Design the arm of a toy astronaut about 50 mm tall. It snaps into a polypropylene shoulder cap, can be swung in all directions, and stays put. The cap offers a ball seat of 3.4 mm between two springy cheeks, behind a mouth 3.05 mm across that flares outward. Take the seat's centre as datum; the arm hangs down from it. The hand should hook over a rod up to 2.9 mm thick, such as the rover's antenna. Right and left arm are both needed, so 200,000 a year, and the customer would like to pay for one tool only.

The arm is symmetrical about its middle plane, so turned over it is the other arm, and one tool makes both.

Its ball is 3.5 mm, 0.1 mm larger than the seat. The cheeks therefore press on it all the time and hold the pose. Acetal is stiff and slides on polypropylene without sticking. The neck is 2.1 mm thick, which leaves room to lean in the 3.05 mm mouth.

The arm is injection moulded, lying in the parting. A gate stub on the ball would scratch the seat, so the ball is cut flat 1.0 mm above its centre and gated there, out of contact.

Below the neck the sleeve swells to 3.6 mm and bends to the hand. That is an open ring, 7.2 mm across and 2.9 mm thick, with a 3.8 mm bore and a gap of about 3 mm, which the rod just passes.

The part in FreeCAD (millimetres):

```python
"""Figure arm. About its ball, hanging along -Z. Turned over, it is the other arm."""

import math

import FreeCAD as App
import Part
from FreeCAD import Vector

RIM = 1.0
PEG_ROOT = 0.3  # radius on the corners of the hand's gap
ARM_BALL_D = 3.4
ARM_NECK_D = 2.1
ARM_BALL_TIGHT = 0.1  # the ball is so much larger than its seat
ARM_BALL_FLAT = 1.0  # from the ball's centre: the gate's stub stands on it, clear of the seat
ARM_ROWS = [(0, -3.0, 3.1), (0, -5.8, 3.6), (-0.2, -8.8, 3.6), (-1.1, -11.0, 3.1), (-2.2, -13.6, 2.8)]  # x, z, diameter, from the ball
HAND_AT, HAND_D, HAND_BORE_D, HAND_GAP, HAND_T, HAND_TURN = (-3.4, -16.3), 7.2, 3.8, 3.2, 2.9, 26


def gap_corner(radius, side):
    """Where a side of the hand's gap, 30 degrees off its middle, meets a circle about the hand."""
    half_top = (HAND_GAP + HAND_BORE_D) / 2 - (HAND_D / 2 + RIM) / math.tan(math.radians(60))
    angle = math.radians(30) + math.asin(half_top * math.cos(math.radians(30)) / radius)
    return Vector(side * radius * math.sin(angle), -HAND_T / 2, -radius * math.cos(angle))


rows = [Part.Wire(Part.makeCircle(d / 2, Vector(x, 0, z))) for x, z, d in ARM_ROWS]
arm = Part.makeLoft(rows, True, False, False, 8)

top, d = ARM_ROWS[0][1:]
shoulder = Part.makeCone(d / 2, ARM_NECK_D / 2, RIM, Vector(0, 0, top))
neck = Part.makeCylinder(ARM_NECK_D / 2, -(top + RIM), Vector(0, 0, top + RIM))

ball = Part.makeSphere((ARM_BALL_D + ARM_BALL_TIGHT) / 2)
ball = ball.cut(Part.makeBox(2 * ARM_BALL_D, 2 * ARM_BALL_D, ARM_BALL_D, Vector(-ARM_BALL_D, -ARM_BALL_D, ARM_BALL_FLAT)))  # a flat for the gate

# the hand, about its own centre with the gap down
outer_r, bore_r = HAND_D / 2, HAND_BORE_D / 2
outer_right, outer_left = gap_corner(outer_r, 1), gap_corner(outer_r, -1)
bore_right, bore_left = gap_corner(bore_r, 1), gap_corner(bore_r, -1)
profile = Part.Wire([
    Part.Arc(outer_right, Vector(0, -HAND_T / 2, outer_r), outer_left).toShape(),
    Part.LineSegment(outer_left, bore_left).toShape(),
    Part.Arc(bore_left, Vector(0, -HAND_T / 2, bore_r), bore_right).toShape(),
    Part.LineSegment(bore_right, outer_right).toShape(),
])
hand = Part.Face(profile).extrude(Vector(0, HAND_T, 0))
hand = hand.makeFillet(PEG_ROOT, [e for e in hand.Edges if e.BoundBox.YLength > HAND_T / 2])
hand.rotate(Vector(0, 0, 0), Vector(0, 1, 0), HAND_TURN)
hand.translate(Vector(HAND_AT[0], 0, HAND_AT[1]))

result = arm.multiFuse([shoulder, neck, ball, hand]).removeSplitter()
Part.show(result)
```
